One piece should serve as both valves and as the gasket between two plastic plates in a small air pump. Datum: the pump head's axis. The plates leave a 1.5 mm gap, with clear space 35 mm across. Pegs of 2 mm stand at (10.5, 0) and (−9.8, ±4). Air enters through a 3 mm port in the upper plate at (1, −5) and leaves through one in the lower plate at (1, 5). Opposite each port is a pocket up to 1 mm deep and 7 mm wide, from X −6 to 6.5, into which the valve opens; air must pass round it. A ridge 1.2 mm wide and 0.4 mm high surrounds each pocket. The valves see up to 1 bar, open and close 75 times a second, and must last 500 hours. The air is moist but free of oil and solvents, at 5 to 40 °C. Users replace the piece themselves. Build quantity is 3,000 a year.

Two flaps cut in one rubber sheet do all three jobs, and there are no loose valves to misplace during a change. EPDM suits moist air and springs back by itself. The outline is flat, so a die cuts it from 1.5 mm sheet, which fills the gap; the ridges squeeze it to 1.1 mm, or 27%.

Each flap is 5 mm wide and 9.5 mm long, and overlaps its 3 mm port by at least 1 mm. At 1 bar the port's 7.1 mm² carries 0.7 N. Spread over the port's edge, that is 0.7/(π × 3 × 1.5) = 0.05 MPa of shear. A 1 mm slit round the flap lets the air past, and the tips are rounded.

Between the slits I leave a 3 mm web, enough for the two 1.2 mm ridges side by side. The 28 mm outline leaves over 2 mm of rubber outside the peg holes. The sheet is symmetrical about the X axis, so either face can go up.

The part in CadQuery (millimetres):

```python
"""Valve sheet."""

import cadquery as cq

SHEET_D = 28
SHEET_T = 1.5
PORT_Y = 5
FLAP_ROOT = -6
SEAT_X = 1
FLAP_W = 5
SLIT_W = FLAP_W + 2
FLAP_ROUND = 0.4
PEG_D = 2
PEGS = [(10.5, 0), (-9.8, -4), (-9.8, 4)]


def tongue(y, tip, width):
    """A flap, or the flap with the slit round it."""
    return (
        cq.Workplane("XY", origin=(FLAP_ROOT, y, 0))
        .box(tip - FLAP_ROOT, width, SHEET_T, centered=(False, True, False))
        .edges("|Z and >X")
        .fillet(FLAP_ROUND * width)
    )


result = (
    cq.Workplane("XY")
    .circle(SHEET_D / 2)
    .pushPoints(PEGS)
    .circle(PEG_D / 2)
    .extrude(SHEET_T)
)
for y in (-PORT_Y, PORT_Y):
    flap = tongue(y, SEAT_X + FLAP_W / 2, FLAP_W)
    slit = tongue(y, SEAT_X + SLIT_W / 2, SLIT_W).cut(flap)
    result = result.cut(slit)
```
